A fallen boxing figure is stood up by a link, 400 a year, which a coin in the player's handle holds back: a 24.26 mm coin on its ledge must catch the link's hardened 4 mm pin, and a 21.21 mm coin must roll under it. Heights are from the ledge and lengths forward from that pin. The link slides in a way 2.35 mm deep, from 13.5 to 27.9 mm high, and beyond the handle it overlaps a slotted fork, which takes two guide pins at 135.5 and 183.5 mm and a spring centred at 157.5 mm, all 26 mm high. The spring is 14.3 mm outside, 11.1 mm inside and 19 mm long at 33 N, and the pull can reach 75 N.

The coin pin's height decides whether the game is paid for. I set its centre 23.5 mm above the ledge, so 21.5 mm is free below it. The small coin passes with 0.3 mm to spare, or 0.1 mm when the link lies on the bottom of its way, and the large one overlaps by 2.8 mm.

The coin touches the pin low on its side, so a 75 N pull also lifts the link with 75 x 11.4 / 8.4 = 102 N. The blade is therefore 14 mm high and bears on the roof of its 14.4 mm way.

It is 2 mm S355, laser cut. The front widens to 23.3 mm over a length of 70 mm, to hold the spring in a window with a 10 mm wide nose at each end. The pin holes are made in a jig: 3.98 mm for a press fit on the coin pin, and 4 mm for the two knurled guide pins.

The part in CadQuery (millimetres):

```python
"""Reset link. Its blade, in the pistol, carries the pin that meets the coin.
x runs forward and y up. The brief's datums lie off the origin: the ledge is at y = -54.5, and the coin pin's axis at x = -95.5."""

import cadquery as cq

DOWEL_PRESS = 0.02  # for a bought dowel in steel; it comes off the reamer
FLAT_T = 2
COIN_FLOOR = -54.5
COIN_GAUGE = 21.5
COIN_PIN_X = -95.5
COIN_PIN = (4, 4)
RESET_BLADE = (-40.8, -26.8)
RESET_SPRING = dict(wire=1.6, outer=14.3, active_coils=4, free_length=23, fitted_length=19)
RESET_LAP, RESET_WINDOW, RESET_GUIDES = (26, 96), (62, -28.5), (40, 88)  # with the boxer down
LINK_PIN_D = 4
LINK_WIDE = 22
LINK_NOSE = (2.5, 10)


def spring_window(spring, centre):
    """A nose at each end keeps the spring in it."""
    window = cq.Workplane().center(*centre).rect(spring["fitted_length"], spring["outer"] + 0.5).extrude(FLAT_T)
    noses = (
        cq.Workplane()
        .pushPoints([(centre[0] + end * spring["fitted_length"] / 2, centre[1]) for end in (-1, 1)])
        .rect(2 * LINK_NOSE[0], LINK_NOSE[1])
        .extrude(FLAT_T)
        .edges("|Z")
        .fillet(1)
    )
    return window.cut(noses)


COIN_PIN_AT = (COIN_PIN_X, COIN_FLOOR + COIN_GAUGE + COIN_PIN[0] / 2)
RESET_REAR, RESET_TOP = COIN_PIN_X - 5, RESET_WINDOW[1] + LINK_WIDE / 2

(low, high), (start, end) = RESET_BLADE, RESET_LAP
link = (
    cq.Workplane()
    .polyline([(RESET_REAR, low), (end, low), (end, RESET_TOP), (start, RESET_TOP), (start, high), (RESET_REAR, high)])
    .close()
    .extrude(FLAT_T)
    .edges("|Z and (not <X)")
    .fillet(3)
    .edges("|Z and <X")
    .fillet(2)
    .cut(spring_window(RESET_SPRING, RESET_WINDOW))
)

# Reamed holes
link = (
    link.faces(">Z")
    .workplane(origin=(0, 0, 0))
    .pushPoints([COIN_PIN_AT])
    .hole(COIN_PIN[0] - DOWEL_PRESS)
    .faces(">Z")
    .workplane(origin=(0, 0, 0))
    .pushPoints([(x, RESET_WINDOW[1]) for x in RESET_GUIDES])
    .hole(LINK_PIN_D)
)

result = link
```
